Coolant spray must be kept out of the joint between a servo motor's rear shield and its encoder cover, where metal pads hold the two sealing faces 1.6 mm apart. Measured from the motor's axis, the sunk seat is a ring from 63.6 to 74.4 mm in diameter, joined on one side by a rectangle 42 mm wide that runs out to 49 mm with 3 mm corners; four M4 screws on an 83 mm circle stand outside it. The seal is laid in by hand, once for each of 20,000 motors a year, and meets oil and coolant.

Nitrile stands oil and coolant. Both faces are flat, so the seal is cut from 2 mm sheet on a steel-rule die, which costs little. The 1.6 mm gap squeezes it by 20%, and sheet 0.2 under size is still squeezed by 0.2.

Rubber hardly shrinks in volume, so it must have somewhere to go. The seal is therefore a band only 3 mm wide along the seat's outer edge, with a bore of 68 mm. Squeezed to 1.6, a 3 mm band wants about 3.75, and 2.2 mm lies free inside it. A gasket that filled the seat would take far more force to close.

The rectangle has a window for the same reason. The round band runs on across it and keeps the soft piece in shape while it is laid in. The outline is 0.2 mm inside the seat all round.

CAD program (CadQuery, mm):

```python
"""Cap gasket. A band along the outer edge of its seat, inside the pads that the cap is screwed to. The ring runs on across the seat's rectangle and keeps it in shape."""

import math

import cadquery as cq

GASKET_T = 2
CAP_SEAT_D = 74.4
CAP_SEAT_R = 3
GASKET_PLAY = 0.2
CAP_GASKET_W, CAP_GASKET_R = 3, 1  # narrower than its seat, so that the rubber has room to bulge
CAP_GASKET_BORE = CAP_SEAT_D - 2 * (GASKET_PLAY + CAP_GASKET_W)
BOSS_X = 49
BOSS_W = 40

rim, inset = CAP_SEAT_D / 2 - GASKET_PLAY, GASKET_PLAY + CAP_GASKET_W

# The seat's ring and the rectangle that joins it on +X, drawn in by play.
rectangle = (
    cq.Workplane("XY")
    .box(BOSS_X - GASKET_PLAY, BOSS_W + 2 - 2 * GASKET_PLAY, GASKET_T, centered=(False, True, False))
    .edges("|Z")
    .fillet(CAP_SEAT_R)
)
part = (
    cq.Workplane("XY")
    .circle(rim)
    .extrude(GASKET_T)
    .union(rectangle)
    .faces(">Z")
    .workplane(origin=(0, 0, GASKET_T))
    .hole(CAP_GASKET_BORE)
)

# in the rectangle, outside the ring
window_x = BOSS_X - inset
window_y = (BOSS_W + 2) / 2 - inset
rim_x = math.sqrt(rim**2 - window_y**2)
window = (
    cq.Workplane("XY")
    .moveTo(rim_x, -window_y)
    .lineTo(window_x, -window_y)
    .lineTo(window_x, window_y)
    .lineTo(rim_x, window_y)
    .threePointArc((rim, 0), (rim_x, -window_y))
    .close()
    .extrude(GASKET_T)
    .edges("|Z")
    .fillet(CAP_GASKET_R)
)

result = part.cut(window)
```
